A toy drone holds its height by air pressure, and gusts from its own rotors upset the reading. We need a small filter over the sensor that slows gusts but lets the true pressure through.

The sensor is 2.5 x 2 mm, with its air hole in the top face, 0.7 mm and 0.5 mm off centre. Above it the shell ends in a cross of two ribs, each 4 mm long and 1 mm wide, centred on the sensor. The gap from sensor to cross is 1.05 mm. The filter is fixed to the cross before the circuit board comes up from below, so it must stay there upside down and must not strain the board. Indoor use; 100,000 a year.

Open-cell foam does what is asked: air seeps through it, so slow changes of pressure arrive while short gusts are damped. Closed-cell foam would seal the hole.

The piece is 4 x 4 mm, as large as the cross that carries it. It overlaps the sensor by at least 0.75 mm on every side, so the air hole stays covered if the board sits a little off. At 1.5 mm thick it is squeezed to 1.05 mm, by 30 %, which closes the gap round the sensor with little force on the board.

It is cut from self-adhesive sheet on a steel-rule die, with 0.5 mm corners. The adhesive holds it to the ribs until the board is screwed in.

CAD program (build123d, mm):

```python
"""Barometer foam."""

from build123d import *

FOAM_W = 4
FOAM_T = 1.5
FOAM_CORNER = 0.5

with BuildPart() as foam:
    with BuildSketch():
        RectangleRounded(FOAM_W, FOAM_W, FOAM_CORNER)
    extrude(amount=FOAM_T)

result = foam.part
```
